- Tells a light switch whether a screw has been driven home.
- It rides on the right edge of a screwdriver's slide. Datum: the slide's lower edge, in its top position.
- The edge is 8 mm wide, with M3 threads 42 and 50 mm up.
- The switch stands still. Its light is 90 mm up, in a slot 5 mm wide whose middle lies 0.5 mm outside the slide's edge.
- With a screw fully seated, the slide has gone down 10 mm. With the screw 1 mm proud it has gone down 9 mm, and the light must still be covered.
- The switching point must be adjustable by at least 2 mm either way.
- One per machine, 300 a year.

The upper end does the measuring. It stands at 99.5 mm, so after 10 mm of descent it is at 89.5 and clears the light by 0.5 mm. After 9 mm it is still 0.5 mm above the light and covers it. The threshold lies midway between the two cases.

That margin is smaller than the sum of tolerances in slide, switch and bit, so the flag must be set on the machine. One slot, 3.4 mm wide and 13 mm between end centres, takes both screws, 8 mm apart, and gives 2.5 mm either way.

The rest is a plain strip, 8 mm wide like the edge it lies on and 65 mm long. At 1 mm thick it runs in the middle of the 5 mm slot with 2 mm on each side. Stainless 304, laser-cut and tumbled, stays flat and needs no coating.

The model, in build123d:

```python
"""Float flag."""

from build123d import *

CUT = Mode.SUBTRACT
SEAM = 0.5
CLEAR = {3: 3.4, 4: 4.5, 5: 5.5, 6: 6.6, 8: 9}
FLOOR_T = 7
FLAG_T = 1
BEAM_SEAT_Y = 483
CARRIAGE_TOP = 75
Z_SEAT_Y = BEAM_SEAT_Y - CARRIAGE_TOP - FLOOR_T
Z_SADDLE_TOP = 49
BIT_Y = 290
TOOL_PLATE_T = 10
PLATE_Y = Z_SEAT_Y - Z_SADDLE_TOP - TOOL_PLATE_T - BIT_Y
MINI_H = 16
SLIDE_W = 54
SLIDE_T = 8
SLIDE_Y = PLATE_Y - MINI_H - SLIDE_T
SLIDE_MID = SLIDE_Y + SLIDE_T / 2
FEED_STROKE = 15
FLOAT_SEATED = 5
FLOAT_SENSOR_Z, FLOAT_FLAG_Z, FLOAT_FLAG_PITCH, FLOAT_SETTING = 90, 46, 8, 5


def span(width, middle=0):
    return middle - width / 2, middle + width / 2


def patch(us, vs, r=0, mode=Mode.ADD):
    """A rectangle of a sketch between two pairs of limits."""
    w, h = abs(us[1] - us[0]), abs(vs[1] - vs[0])
    with Locations((sum(us) / 2, sum(vs) / 2)):
        RectangleRounded(w, h, r, mode=mode) if r else Rectangle(w, h, mode=mode)


slot = FLOAT_FLAG_PITCH + FLOAT_SETTING
with BuildPart() as flag:
    with BuildSketch(Plane.YZ.offset(SLIDE_W / 2)):
        patch(span(SLIDE_T, SLIDE_MID), (FLOAT_FLAG_Z - slot / 2 - 5, FLOAT_SENSOR_Z + FEED_STROKE - FLOAT_SEATED - SEAM), 0.5)
        with Locations((SLIDE_MID, FLOAT_FLAG_Z)):
            SlotCenterToCenter(slot, CLEAR[3], rotation=90, mode=CUT)
    extrude(amount=FLAG_T)

result = flag.part
```
